On a multirotor drone, each arm's top face slopes, but the plate above it is level. This part fills the gap and carries the plate's inner screws. Measure x outward from the craft's centre and depth down from the plate's underside.

- The arm begins at x = 84, where its top is 4.7 mm down, and rises outward at 5 degrees. It is 38 mm wide from x = 86 to 104, then narrows to 29 mm at x = 124.
- Two M2.5 plate screws end in this part at x = 68, y = ±7. They reach 4.4 mm below the plate.
- Two more pass through at x = 97, y = ±14 into the arm.
- The arm has two blind holes, 3.4 mm wide and 3 mm deep, at x = 113, y = ±10 for location.
- Keep a passage 13 mm wide open from x = 74 to 102.
- Inboard of the arm, leads run 10 mm down and lower.
- The arm passes about 70 N to the plate. Sun and motor warm the joint.
- 60 a year.

The arm's slope and the level plate set the taper: 4.7 mm thick where the arm starts, 1.4 mm at the outer end. Inboard of the arm the part becomes a flange 6 mm thick, deep enough for 4 mm melted-in brass inserts and still clear of the leads. A 0.3 mm gap at the arm's end lets the sloping faces meet first.

Two 3 mm pegs, 2.5 mm long, locate it while it is bonded on. Since they do that job, the through holes can be a loose 3.1 mm for the M2.5 screws.

It is printed in ASA, which stands the warmth, with the plate's face on the bed and the pegs upward, so it needs no support. It is solid, because the through screws clamp it. The sides follow the arm's outline.

The model, in CadQuery:

```python
"""Root wedge. x runs outward from the craft's centre; z runs up, with the plate's underside at z = 20."""

from math import radians, tan
import cadquery as cq

ROOT_H = 20
POST_HOLES, FLANGE_HOLES = [(97, 14), (97, -14)], [(68, 7), (68, -7)]
RISE = 5
KINK_X = 138
ARM_PLAN = [(62, 12), (86, 19), (104, 19), (124, 14.5), (150, 12.5), (186, 12.5), (236, 10.5), (250, 12), (263, 16)]
POST_X = (90, 104)
FLANGE_Z = 14
ROOT_WINDOW = (88, 28, 13)
ARM_START, WEDGE_END, WEDGE_PEGS, PEG_D, PEG_L = POST_X[0] - 6, 122, [(113, 10), (113, -10)], 3, 2.5


def both_sides(half):
    """A closed outline from its half on +y."""
    return half + [(x, -y) for x, y in reversed(half)]


def arm_top(x):
    return ROOT_H + (x - KINK_X) * tan(radians(RISE))


start, shoulder = ARM_PLAN[0][0], ARM_START - 0.3
side = [(start, FLANGE_Z), (shoulder, FLANGE_Z), (shoulder, arm_top(shoulder)), (WEDGE_END, arm_top(WEDGE_END)),
        (WEDGE_END, ROOT_H - 0.8), (WEDGE_END - 0.8, ROOT_H), (start, ROOT_H)]

plan = cq.Sketch().polygon(both_sides(ARM_PLAN) + ARM_PLAN[:1]).vertices().fillet(5)
arm = cq.Workplane("XY").placeSketch(plan).extrude(40)
window = (
    cq.Workplane("XY")
    .center(ROOT_WINDOW[0], 0)
    .rect(*ROOT_WINDOW[1:])
    .extrude(40)
    .edges("|Z")
    .fillet(3)
)
pegs = (
    cq.Workplane("XY")
    .pushPoints([(x, y, arm_top(x) - PEG_L) for x, y in WEDGE_PEGS])
    .circle(PEG_D / 2)
    .extrude(PEG_L + 1)
)

wedge = (
    cq.Workplane("XZ")
    .polyline(side)
    .close()
    .extrude(ARM_PLAN[1][1], both=True)
    .intersect(arm)
    .cut(window)
    .union(pegs)
)
wedge = (
    wedge.faces(">Z")
    .workplane(origin=(0, 0, ROOT_H))
    .pushPoints(FLANGE_HOLES)
    .hole(3.5)
    .pushPoints(POST_HOLES)
    .hole(3.1)  # ISO 273 coarse, as the pegs locate the wedge
)

result = wedge
```
